A floor-washing vehicle carries its dirty-water tank on two frame rails. This part closes the rear of the frame, holds the tank down and meets walls first when the vehicle backs up.

Datum: rear ends of the rails, rail top, vehicle centre line.
- Rails: 50 wide, 100 deep, centred 260 mm to each side. The part is welded to their ends.
- The tank's floor flange lies level with the rail tops. It is 1,320 mm wide and reaches 73 mm behind the datum.
- The flange has four holes for M12 bolts, 49 mm behind the datum, at 150 and 600 mm to each side.
- The full tank weighs 9 kN. Braking at half its weight pushes 4.5 kN forward through the four bolts.
- The work lamp's two 4 mm wires come from under the frame and climb the tank's back, 290 mm to the driver's left. The tank's back is 25 mm behind the datum.
- Wet floors, detergent, knocks.
- 40 a year.

The part needs a flat shelf under the flange and an upright face to weld to the rails. Equal angle gives both from one saw cut, so I use 75 × 75 × 6 in S235, drilled and painted with the frame.

The bolt line sets the leg: 49 mm from the heel leaves 26 mm to the edge, about two bolt diameters. The leg also ends 2 mm behind the tank flange, and the 1,360 mm length stands 20 mm past it at each side, so the angle touches a wall before the tank does.

The outer bolts are 315 mm beyond the rails. Braking puts 1,125 N on each: 1,125 × 315 / 8,400 mm³ = 42 MPa, well under 235.

The upright leg covers 75 of the rail's 100 mm. The gap left at the bottom lets water out of the tubes. The four bolt holes are 13 mm.

Bent round the shelf's rear edge, the lamp wires would stand 12 mm behind it, and a wall would crush them first. So they climb through a 16 mm hole in the shelf, 49 mm behind the datum and 290 mm to the left, with a rubber sleeve round them. I ask the tank's designer for the same hole in the flange above. The hole cuts the section to about 6,350 mm³ and raises the braking stress there to 1,125 × 315 / 6,350 = 56 MPa, still well under 235.

The shelf's two rear corners stand out past the tank at knee height, 470 mm above the floor, where square ones could cut a leg. They are rounded to 20 mm before painting. The rounding starts level with the flange's ends, so the shelf still covers the whole flange.

CAD program (CadQuery, mm):

```python
"""Bumper, drawn upside down: x runs back from the rail ends, z runs down from the rail top."""

import cadquery as cq

RAIL_X = (-865, 970)
BUMPER, BUMPER_L, BUMPER_BOLTS = (75, 6), 1360, (-600, -150, 150, 600)
REC_X = 445
REC_L = 550
REC_FLANGE = 48
WIRE_HOLE, WIRE_Y = 16, 290  # for the lamp wires; upside down, +y is the driver's left
CORNER_R = 20

leg, wall = BUMPER
bolt_x = REC_X + REC_L + REC_FLANGE / 2 - RAIL_X[1]

result = (
    cq.Workplane("XZ")
    .polyline([(0, 0), (leg, 0), (leg, wall), (wall, wall), (wall, leg), (0, leg)])
    .close()
    .extrude(BUMPER_L / 2, both=True)
    .copyWorkplane(cq.Workplane("XY"))
    .pushPoints([(bolt_x, y) for y in BUMPER_BOLTS])
    .circle(13 / 2)
    .cutBlind(wall)
    .pushPoints([(bolt_x, WIRE_Y)])
    .circle(WIRE_HOLE / 2)
    .cutBlind(wall)
    .edges("|Z and >X")  # the shelf's rear corners
    .fillet(CORNER_R)
)
```
